A disposable laboratory vessel needs a closure that seals its mouth, stays attached and can be worked by one thumb, opening with 5 to 20 N and shutting with at most 25 N. Taking the vessel's flat top face as datum, the mouth is 9.4 mm wide, narrows to 9.0 mm at 0.7 mm down, then tapers by 0.02 mm in diameter per mm; the collar round it is 10.5 mm outside. The vessel offers a leaf for the attachment, ending 7.8 mm from the axis, 4 mm wide and 0.3 mm thick there, with its lower face 0.6 mm below the datum. When shut, keep within 3.4 mm above the datum, 4 mm below it and 9 mm of the axis. It must open by at least 120° and bear water, buffers and ethanol. Yearly need: 2,000,000.

Staying attached while opening past 120° suits a living hinge, so the lid is injection moulded open, in medical polypropylene, in one shot with the vessel. The web is 0.3 mm thick and folds in a half circle of 0.6 mm outer radius, which joins the vessel's leaf to a matching one on the lid.

A hollow plug seals by friction. It is 9.07 mm across, 0.07 mm over the bore, and follows the bore's taper so that it grips evenly. Its wall is about 0.6 mm, thin enough to give. The nose narrows to 8.6 mm: at 2.7 mm deep it swings 12.4 mm from the hinge's centre, just inside the mouth's far edge at 12.5 mm.

The panel is 0.9 mm thick with a raised rim. Opposite the hinge, a tab stands 1.15 mm beyond the collar for the thumb. Estimated, untested: 8 N to open; 10.5 N to shut near the tab and 17 N in the middle, where a plug 0.12 mm over the bore would need 29 N and the limit is 25 N. Those are for plug and bore on size; each may be 0.045 mm off, which would let the fit run from 0.02 mm loose, with no seal or hold, to 0.16 mm tight, with 39 N to shut in the middle. So the mould must be trimmed after its first shots until every lid keeps its 0.07 mm of interference within 0.025 mm in its own vessel. That gives about 5 to 11 N to open and 11 to 23 N to shut in the middle, still untested, as is whether the moulding holds so close a fit.

CAD program (OpenSCAD, mm):

```openscad
// Lid.

$fn = 96;
eps = 0.01;

WALL = 0.65; SMALL_R = 0.1; EDGE_R = 0.2; BLEND_R = 0.5;
DRAFT = tan(0.6);
COLLAR_D = 10.5;
MOUTH_D = 9.4; BORE_D = 9.0; LEAD_H = 0.7;  // lead-in, then the smooth sealing bore
LID_T = 0.9; LID_H = 1.8; LID_TOP_D = 10.3; LID_EDGE_R = 0.4;
DISH_D = 8.9; DISH_FLOOR_D = 8.7;
TAB_X = 6.4; TAB_R = 4.6; TAB_T = 0.5; TAB_H = 1.2;  // the thumb tab's back rises at 45 degrees toward the raised rim
PLUG_H = 2.7; PLUG_BORE = 7.9; NOSE_D = 8.6; NOSE_H = 0.5;  // the nose swings in clear of the rim
PLUG_D = BORE_D + 0.07;  // plain friction plug: it seals and holds in the bore below the lead-in
HINGE_X = 7.8;
FOLD_R = 0.6;
HINGE_W = 4.0; LEAF_T = 0.5; WEB_T = 0.3; RAMP = 0.6;
LAND = PI * (FOLD_R - WEB_T / 2);

folded = true;

function xy(p) = [p[0], p[1]];
function unit(v) = v / norm(v);

// The arc that rounds corner p, between its neighbours a and b.
function rounded(a, p, b, r) =
    let (
        u = unit(a - p),
        v = unit(b - p),
        angle = acos(u * v),
        reach = r / tan(angle / 2),
        centre = p + unit(u + v) * r / sin(angle / 2),
        first = p + u * reach,
        start = atan2(first[1] - centre[1], first[0] - centre[0]),
        sweep = sign(cross(v, u)) * (180 - angle),
        steps = ceil($fn * abs(sweep) / 360)
    )
    [for (i = [0:steps])
        i == 0 ? first
        : i == steps ? p + v * reach
        : centre + r * [cos(start + sweep * i / steps), sin(start + sweep * i / steps)]];

// A closed outline; a corner is [x, y], or [x, y, radius] where it is rounded.
module profile(corners) {
    n = len(corners);
    polygon([for (i = [0:n - 1])
        let (p = corners[i])
        each len(p) == 3
            ? rounded(xy(corners[(i + n - 1) % n]), xy(p), xy(corners[(i + 1) % n]), p[2])
            : [p]]);
}

// The lid's leaf, thinning to the web; the body has the same, turned over.
module hinge_leaf() {
    profile([
        [MOUTH_D / 2, FOLD_R - LEAF_T], [HINGE_X - RAMP, FOLD_R - LEAF_T, BLEND_R],
        [HINGE_X, FOLD_R - WEB_T], [HINGE_X, FOLD_R], [MOUTH_D / 2, FOLD_R]]);
}

module hinge_web() {
    translate([HINGE_X, 0])
        if (folded) {
            intersection() {
                difference() {
                    circle(FOLD_R);
                    circle(FOLD_R - WEB_T);
                }
                union() {
                    translate([0, -FOLD_R - eps]) square([FOLD_R + eps, 2 * (FOLD_R + eps)]);
                    translate([-eps, 0]) square(FOLD_R + eps);  // root in the leaf
                }
            }
        } else {
            translate([-eps, FOLD_R - WEB_T]) square([LAND + eps, WEB_T]);
        }
}

module lid() {
    difference() {
        union() {
            rotate_extrude()
                profile([
                    [0, 0], [PLUG_BORE / 2, 0, EDGE_R],
                    [PLUG_BORE / 2 + DRAFT * PLUG_H, -PLUG_H], [NOSE_D / 2, -PLUG_H, SMALL_R],  // plug's bore and nose
                    [PLUG_D / 2 - DRAFT * (PLUG_H - NOSE_H - LEAD_H), NOSE_H - PLUG_H, BLEND_R],
                    [PLUG_D / 2 + DRAFT * LEAD_H, 0, SMALL_R],  // sealing face
                    [COLLAR_D / 2, 0], [LID_TOP_D / 2, LID_H, LID_EDGE_R], [0, LID_H]]);  // raised rim

            // thumb tab
            translate([TAB_R - TAB_X, 0, 0])
                rotate_extrude()
                    profile([
                        [0, 0], [TAB_R, 0], [TAB_R - DRAFT * TAB_T, TAB_T, BLEND_R],
                        [TAB_R - TAB_H + TAB_T, TAB_H, BLEND_R], [0, TAB_H]]);
        }

        // dish
        rotate_extrude()
            profile([
                [0, LID_T], [DISH_FLOOR_D / 2, LID_T, EDGE_R], [DISH_D / 2, LID_H, EDGE_R],
                [COLLAR_D / 2, LID_H], [COLLAR_D / 2, LID_H + WALL], [0, LID_H + WALL]]);
    }

    // hinge leaf and web
    rotate([90, 0, 0])
        linear_extrude(HINGE_W, center = true) {
            hinge_leaf();
            hinge_web();
        }
}

lid();
```
